- Lining for a hollow steel pivot in a robot's elbow, so that moving wires do not chafe on steel.
- The pivot: 59 mm bore, 30 mm long, open at both ends. Measure from its inner end, outward.
- Behind the inner end there is free space, but no access for a hand or tool.
- In front of the outer end, wires bend away to the side under a cover.
- A 16 mm bundle of cables and air hoses slides and twists in the bore as the elbow swings.
- It must go in by hand from outside, after the pivot is screwed down, and stay there.
- Dry, indoors; no load but the cables' rubbing.
- One per robot, 600 a year.

Since only the outer end can be reached, the liner has to lock itself at the far end. It is a thin acetal tube, 59 mm outside and 56 mm inside, turned and then slit along its whole length.

At the inner end a bead stands out to 60.6 mm over the last 2 mm. To enter, the liner must shrink by 1.6 mm in diameter. Closing the 6 mm slit gives 6 / π = 1.9 mm, so it can be pinched by hand and pushed through. The bead then springs out behind the pivot.

Bead and lip stand 30.5 mm apart, 0.5 mm more than the pivot's own length. At exactly 30 mm, a liner cut slightly short would keep its bead caught in the bore. The 0.5 mm allows for 0.2 mm of error on each part and still leaves 0.1 mm.

At the outer end a 65 mm lip, 1.5 mm thick, stops it going too far and covers the steel edge over which the wires bend.

The 1.5 mm wall is flexible enough to pinch and takes little of the passage. Acetal slides well against cable jackets. But the bundle also twists across the slit's long inner edges, and square ones would chafe it, so they are broken by 0.3 mm.

CAD program (CadQuery, mm):

```python
"""Liner of the elbow's pivot. The pivot's inner end lies at z = 46, and z points outward."""

import math
import cadquery as cq

FORK_EAR = (64, 72, 90)  # inner face, floor, rim
ELBOW_HALF = 56
BEARING_WIDTH = 10  # 6813
BORE = 59
TRUNNION_FLANGE, LINER_WALL, LINER_BEAD, LINER_SLIT = 4, 1.5, 0.8, 6
LINER_PLAY = 0.5  # between the bead and the pivot's inner end, for the errors in length of both parts
EDGE_BREAK = 0.3  # on the slit's long inner edges
EDGE = 0.2  # chamfer on the outside corners

# Keeps the harness off the trunnion's steel. It is pinched shut at its slit, and its bead springs out behind the bore.
bead_top = ELBOW_HALF - BEARING_WIDTH - LINER_PLAY
start = bead_top - 2
flange = FORK_EAR[1] + TRUNNION_FLANGE
end = flange + LINER_WALL

r = BORE / 2
r_bead = r + LINER_BEAD
r_flange = r + 2 * LINER_WALL
r_inner = r - LINER_WALL

profile = [
    (r_bead - EDGE, start),
    (r_bead, start + EDGE),
    (r_bead, bead_top - EDGE),
    (r_bead - EDGE, bead_top),
    (r, bead_top),
    (r, flange),
    (r_flange - EDGE, flange),
    (r_flange, flange + EDGE),
    (r_flange, end - EDGE),
    (r_flange - EDGE, end),
    (r_inner + EDGE, end),
    (r_inner, end - EDGE),
    (r_inner, start + EDGE),
    (r_inner + EDGE, start),
]
piece = cq.Workplane("XZ").polyline(profile).close().revolve(360, (0, 0), (0, 1))

slit = (
    cq.Workplane("XY", origin=(1 - r_inner, 0, start - 1))
    .box(r_flange - r_inner + 2, LINER_SLIT, end - start + 2, centered=(False, True, False))
    .translate((-(r_flange - r_inner + 2), 0, 0))
)

# A wedge along the slit, wide toward the bore, breaks both inner edges: the bundle twists across them.
tip = -math.sqrt((2 * r_inner) ** 2 - LINER_SLIT**2) / 2 - EDGE_BREAK - LINER_SLIT / 2
reach = LINER_SLIT / 2 + 1
wedge = (
    cq.Workplane("XY", origin=(0, 0, start - 1))
    .polyline([(tip, 0), (tip + reach, -reach), (tip + reach, reach)])
    .close()
    .extrude(end - start + 2)
)

result = piece.cut(slit).cut(wedge)
```
